This part is the front and both side walls of a bench instrument's cover. Take y from the front face and z from the bench.
- Floor pan and deck are 420 mm wide, and their edges lie flush with the walls' outside. Both will be trimmed to your front corners.
- Above is the deck's underside: from y 0, z 151.2 it rises at 25° to z 237, bends level with R12 and turns down at y 330 with R22. It ends at z 210, where it meets the pan's rear wall.
- Below is the pan's inner face: 45° down from y 0, z 54.1 to the floor at z 11.5, then up the rear wall at y 331.5, with R23.5 bends.
- A steel lip, 340 mm wide, stands behind the front at y 3.3 and guides the cover down.
- Blocks for the cover's screws, at x ±199, are cemented inside. So are the 10 mm cleats that join the deck to the walls: one 340 mm long behind the front, and two 100 mm long on each side.
- A 100 N palm on the deck, 57.5 mm left of the middle, puts about 64 N on the left wall's top edge.
- Flame-retardant, 5 to 40 °C, 300 a year.

At 300 a year I don't want a mould for something 420 mm wide, and the walls curve only one way. So this is one blank of 3 mm flame-retardant ABS, cut flat and bent hot over a form. ABS also takes solvent cement, which the deck and the screw blocks need.

The two front corners are R30. That stretches the outer skin by 1.5 / 28.5 = 5%, easy for hot sheet, and leaves 420 − 60 = 360 mm of flat front for the 340 mm lip. A 3 mm wall clears the lip by 0.3 mm, so the lip both guides the front and backs its lower edge.

The edges are cut square and follow the deck's underside and the pan's inner face, so both neighbours cover them. Along the front, where both neighbours slope across the wall's thickness, only the outer corner of each edge touches: inside, 3 × tan 25° = 1.4 mm stays open under the deck, and 3 mm above the pan. There the deck's cement holds on the front cleat, not on the edge. There are no holes in the walls. The outside is painted.

I expect the walls to carry the palm load, but with little to spare, so a load test comes first.

The part in FreeCAD (millimetres):

```python
"""Shell."""

import FreeCAD as App
import Part
from FreeCAD import Vector
from math import cos, pi, radians, sqrt, tan

WIDTH, DEPTH = 420, 333
UNDER_Z, CHIN_Z, FRONT_Z, TOP_Z = 10, 52, 154.5, 240
SLOPE = 25
CORNER_R, RIDGE_R, ROUND_R = 30, 15, 25
SPLIT_Z = 210  # the deck meets the rear wall here
ABS_T = 3
STEEL_T = 1.5


def deck_level(y):
    """Height of the underside of the sloping deck at y."""
    return FRONT_Z + y * tan(radians(SLOPE)) - ABS_T / cos(radians(SLOPE))


def chin_level(y):
    """Height of the inside of the sloping chin at y."""
    return CHIN_Z - y + STEEL_T * sqrt(2)


def side_wall():
    """Flat wall at +x, from the front corner to the rear."""
    x = WIDTH / 2 - ABS_T
    floor_z = UNDER_Z + STEEL_T
    roof_z = TOP_Z - ABS_T
    chin_y = chin_level(0) - floor_z
    ridge_y = (roof_z - deck_level(0)) / tan(radians(SLOPE))
    points = [
        (CORNER_R, chin_level(CORNER_R)),
        (chin_y, floor_z),
        (DEPTH - STEEL_T, floor_z),
        (DEPTH - STEEL_T, SPLIT_Z),
        (DEPTH - ABS_T, SPLIT_Z),
        (DEPTH - ABS_T, roof_z),
        (ridge_y, roof_z),
        (CORNER_R, deck_level(CORNER_R)),
    ]
    outline = Part.makePolygon([Vector(x, y, z) for y, z in points + points[:1]])
    wall = Part.Face(outline).extrude(Vector(ABS_T, 0, 0))
    bends = [
        (chin_y, floor_z, ROUND_R - STEEL_T),
        (DEPTH - STEEL_T, floor_z, ROUND_R - STEEL_T),
        (DEPTH - ABS_T, roof_z, ROUND_R - ABS_T),
        (ridge_y, roof_z, RIDGE_R - ABS_T),
    ]
    for y, z, radius in bends:
        middle = Vector(x + ABS_T / 2, y, z)
        edges = [e for e in wall.Edges if (e.CenterOfMass - middle).Length < 0.01]
        wall = wall.makeFillet(radius, edges)
    return wall


def corner_rim(level):
    """Rim surface of the round corner, level across the wall thickness."""
    center = Vector(WIDTH / 2 - CORNER_R, CORNER_R, level(CORNER_R))
    rise = level(0) - level(CORNER_R)
    arcs = []
    for r in (CORNER_R - ABS_T - 5, CORNER_R + 5):
        ellipse = Part.Ellipse(center + Vector(0, -r, rise), center + Vector(r, 0, 0), center)
        arcs.append(ellipse.toShape(0, pi / 2))
    return Part.makeRuledSurface(arcs[0], arcs[1])


def corner_wall():
    """Round wall between the front and the side at +x."""
    x = WIDTH / 2 - CORNER_R
    section = Part.Face(Part.makePolygon([
        Vector(x, 0, 0),
        Vector(x, ABS_T, 0),
        Vector(x, ABS_T, TOP_Z),
        Vector(x, 0, TOP_Z),
        Vector(x, 0, 0),
    ]))
    wall = section.revolve(Vector(x, CORNER_R, 0), Vector(0, 0, 1), 90)
    wall = wall.cut(corner_rim(deck_level).extrude(Vector(0, 0, TOP_Z)))
    return wall.cut(corner_rim(chin_level).extrude(Vector(0, 0, -TOP_Z)))


front = Part.makeBox(
    WIDTH - 2 * CORNER_R,
    ABS_T,
    deck_level(0) - chin_level(0),
    Vector(-WIDTH / 2 + CORNER_R, 0, chin_level(0)),
)
side = side_wall()
corner = corner_wall()
walls = [corner, side]
walls += [wall.mirror(Vector(0, 0, 0), Vector(1, 0, 0)) for wall in (corner, side)]

result = front.multiFuse(walls).removeSplitter()
Part.show(result)
```
